We need a closure for the front of the worm's bore in an arm-lifting gearbox. The worm's front bearing, 10 × 19 × 5, sits in a 19 mm bore with its outer face 3 mm behind the housing's front face. This piece must hold its outer ring without touching the inner one, and keep grease in and duct dust out. From the worm's axis, the flat front face reaches 16 mm to each side, 11 up and 11 down. On the robot's left, from 3 mm below the axis down, its outer 3 mm belong to the gearbox's lid, which is drawn flush and goes on first. The housing has M3 threads 12.5 mm to the left and right of the axis. The arm's weight always thrusts the worm forward, against this piece: 250 N at the rated lift torque, 400 N at its peak. The arm's fork swings past, with a cheek 16.5 mm to each side of the worm's axis and its root 50 mm from the pivot, which lies 28 mm below that axis and 19.5 behind the front face. A bristle brush turns close by, so stay low. One per robot, 40 a year.

All of the worm's thrust ends here, so the bending between bearing ring and screws sets the thickness. At 400 N each screw takes 200 N at 12.5 mm from the axis, and the load on each half of the ring acts at about 5.4 mm: 200 × (12.5 − 5.4) / (21 × 2.5² / 6) = 65 MPa across the middle of a plate 2.5 mm thick. That is easy for 6061 aluminium.

The plate is 32 by 21 mm with 7 mm corners, which covers the bore and stays on the front face. The arm's cheeks pass 0.5 mm beside it, and the fork's root clears its upper edge by over 5 mm. Its lower left corner laps over the lid, which must not stand proud there: dress it flush in a trial fit, before bearings and gears go in, so that no filings stay in the gearbox. Behind it stands a ring 3 mm long, 18.95 mm outside and 15 inside. It centres in the bore and bears on the outer race only. Two 3.4 mm holes take button-head screws, which stand up little.

It is milled in two set-ups: ring and outline first, then the outer face. Black anodising finishes it.

The model, in CadQuery:

```python
"""Worm cap. The origin is on the worm's axis, in the housing's front face; z points forward, x to the robot's right and y down."""

import cadquery as cq

PLAY = 0.05
B6800 = (10, 19, 5)
NOSE_HALF = 16
NOSE_FRONT = -19.5
WORM_SPAN = 11.5
CAP_T, CAP_HEIGHT = 2.5, 21
SIDES = (-1, 1)  # left, right
CLEARANCE = {2: 2.4, 2.5: 2.9, 3: 3.4, 4: 4.5, 5: 5.5, 6: 6.6}
WORM_SPIGOT = -NOSE_FRONT - WORM_SPAN - B6800[2]

cap = (
    cq.Workplane("XY")
    .box(2 * NOSE_HALF, CAP_HEIGHT, CAP_T, centered=(True, True, False))
    .edges("|Z")
    .fillet(7)
    .faces(">Z")
    .workplane(origin=(0, 0, CAP_T))
    .pushPoints([(s * 12.5, 0) for s in SIDES])
    .hole(CLEARANCE[3])
)

# this ring bears on the front bearing's outer race
ring = cq.Workplane("XY").circle((B6800[1] - PLAY) / 2).circle(7.5).extrude(-WORM_SPIGOT)

result = cap.union(ring)
```
